A cheap desktop robot has no motor to spare for its hands, yet each hand should look like one and carry something light. This is the hand.

- Above it is the underside of the wrist: 20 mm front to back and 13.5 mm across, of which the middle 9.5 mm is flat. Leave 1 mm between for the joint, which needs a flat of 7.5 × 18 mm.
- It should take objects up to 15 mm thick and 10 g, put in by hand from the side facing the body.
- It has no moving parts.
- When it catches on something, the shoulder servo pushes with about 1.5 N at the tip.
- Indoor use.
- 2,000 a year.

With no drive, the hand can only be a fixed hook with an open side. I bend it from one strip of aluminium 5052-H32, 1 mm thick and 20 mm wide, cut by laser.

The palm is 12 mm across. Its two 65° bends leave 9.5 mm of flat, enough for the 7.5 mm joint. A 5 mm thumb turns down on the body side. On the other side three facets of 11.5 mm curl round, with 50° at each knuckle, and end 24 mm below the palm. The mouth between thumb and tip is 18 mm, so a 15 mm object goes in. The knuckle opposite the mouth is bent last, while the strip is still open to the tool.

A push of 1.5 N at the tip gives at most 1.5 × 24 / 3.3 = 11 MPa, so the shape holds.

The last facet falls 15° toward the mouth when the arm hangs. Loose round things will roll out, and must be wedged or tied in.

CAD program (FreeCAD, mm):

```python
"""Claw, drawn with its thumb flat on z = 0 and its palm rising from there at 65 degrees. On the robot the palm is level and on top, under the wrist."""

import math
import FreeCAD as App
import Part
from FreeCAD import Vector

STRIP_W = 20
STRIP_T = 1
BEND_R = 1
CLAW_THUMB = 5
CLAW_PALM = 12
CLAW_FACET = 11.5
CLAW_SPREAD = 65  # bend at each side of the palm
CLAW_CURL = 50  # bend at each knuckle
CLAW = (-CLAW_THUMB, (CLAW_THUMB, CLAW_PALM, CLAW_FACET, CLAW_FACET, CLAW_FACET), (CLAW_SPREAD, CLAW_SPREAD, CLAW_CURL, CLAW_CURL))


def fillet_polyline(points, radius):
    """The edges of a polyline with every inner corner rounded."""
    edges, last = [], points[0]
    for before, corner, after in zip(points, points[1:], points[2:]):
        back = (before - corner).normalize()
        ahead = (after - corner).normalize()
        half = back.getAngle(ahead) / 2
        reach = radius / math.tan(half)
        start = corner + back * reach
        middle = corner + (back + ahead).normalize() * (radius / math.sin(half) - radius)
        end = corner + ahead * reach
        edges.append(Part.LineSegment(last, start).toShape())
        edges.append(Part.Arc(start, middle, end).toShape())
        last = end
    edges.append(Part.LineSegment(last, points[-1]).toShape())
    return edges


def strip_section(start, legs, bends):
    """The edge of a strip in XZ: the first leg lies on z = 0, and every bend folds toward the inside."""
    outer, inner, heading = [Vector(start, 0, 0)], [Vector(start, 0, STRIP_T)], 0
    for leg, bend in zip(legs, (*bends, 0)):
        turn = App.Rotation(Vector(0, -1, 0), heading)
        outer.append(outer[-1] + turn.multVec(Vector(leg, 0, 0)))
        inner.append(outer[-1] + turn.multVec(Vector(-STRIP_T * math.tan(math.radians(bend / 2)), 0, STRIP_T)))
        heading += bend
    edges = fillet_polyline(outer, BEND_R + STRIP_T)
    edges.append(Part.LineSegment(outer[-1], inner[-1]).toShape())
    edges += fillet_polyline(inner[::-1], BEND_R)
    edges.append(Part.LineSegment(inner[0], outer[0]).toShape())
    return Part.Face(Part.Wire(edges))


section = strip_section(*CLAW)
section.translate(Vector(0, STRIP_W / 2, 0))
claw = section.extrude(Vector(0, -STRIP_W, 0))

result = claw
Part.show(result)
```
